Four of these pull a servo motor's aluminium shields and housing together: 12,000 a year. Measured from the seat under the head, the front shield has a 5.5 mm hole, and above the seat a counterbore 9 mm across and 4.5 deep that must swallow the head, because the machine's face closes it. The bolt then runs along a channel 5.4 mm wide. An M5 thread in the aluminium rear shield starts at 133.5 and runs out at 142.5, where the next housing seats. Each bolt is tightened to 3 Nm, about 3 kN. Because the joints settle a little and aluminium grows more than steel, the estimate is 1.1 kN at −20 °C and 6.3 kN at 110 °C.

Low-head M5 screws are not stocked at this length, and 12,000 a year is enough to head our own from 23MnB4, with a rolled thread, hardened to class 8.8. Hot, the bolt sees 6,300 N / 14.2 mm² = 444 MPa against a yield of 640.

It is 142 mm long under the head. That puts 8.5 mm of thread in the aluminium and stops 0.5 mm short of the next joint. The head is 8.5 mm across and 3.5 high, so it lies 1 mm below the mounting face, and it takes a 3 mm hexagon key. The thread is 16 mm long. The plain 5 mm shank passes the channel with 0.4 mm to spare.

The model, in build123d:

```python
"""Tie bolt."""

import math
from build123d import *

FLANGE_T = 8
HOUSING_L = 130
SHIELD_T = 9
SHIELD_AT = FLANGE_T + HOUSING_L
BRAKE_HOUSING_AT = SHIELD_AT + SHIELD_T
TIE_D = 5
TIE_HEAD = (8.5, 3.5, 3)
TIE_HEAD_AT = 4.5
TIE_L = BRAKE_HOUSING_AT - 0.5 - TIE_HEAD_AT


def bend(before, corner, after, radius):
    """Start, middle and end of the arc that rounds a corner."""
    u, v = (before - corner).normalized(), (after - corner).normalized()
    half = math.radians(u.get_angle(v)) / 2
    run = radius / math.tan(half)
    return corner + u * run, corner + (u + v).normalized() * (radius / math.sin(half) - radius), corner + v * run


def outline(corners, plane=Plane.XY):
    """A closed sketch through corners (x, y), or (x, y, r) where they are rounded."""
    spots = [Vector(c[0], c[1]) for c in corners]
    turns = [bend(spots[k - 1], spots[k], spots[(k + 1) % len(spots)], c[2]) if c[2:] else (spots[k],) for k, c in enumerate(corners)]
    with BuildSketch(plane) as sketch:
        with BuildLine():
            for last, turn in zip(turns[-1:] + turns, turns):
                if (turn[0] - last[-1]).length > 1e-6:
                    Line(last[-1], turn[0])
                if len(turn) == 3:
                    ThreePointArc(*turn)
        make_face()
    return sketch.sketch


def section(*corners):
    """Half section (r, z) of a round feature."""
    return outline(corners, Plane.XZ)


def screw(d, length, head_d, head_h, key=0, crown=0.4):
    """With a hexagon socket, or without a key size a cross recess; crown rounds the head."""
    with BuildPart() as part:
        revolve(section((0, -length), (0.38 * d, -length), (d / 2, 0.12 * d - length), (d / 2, 0), (head_d / 2, 0), (head_d / 2, head_h, crown), (0, head_h)), Axis.Z)
        with BuildSketch(Plane.XY.offset(head_h)):
            if key:
                RegularPolygon(key / 2, 6, major_radius=False)
            else:
                Rectangle(d, d / 4)
                Rectangle(d / 4, d)
        extrude(amount=-0.55 * head_h, mode=Mode.SUBTRACT)
    return part.part


result = screw(TIE_D, TIE_L, *TIE_HEAD)
```
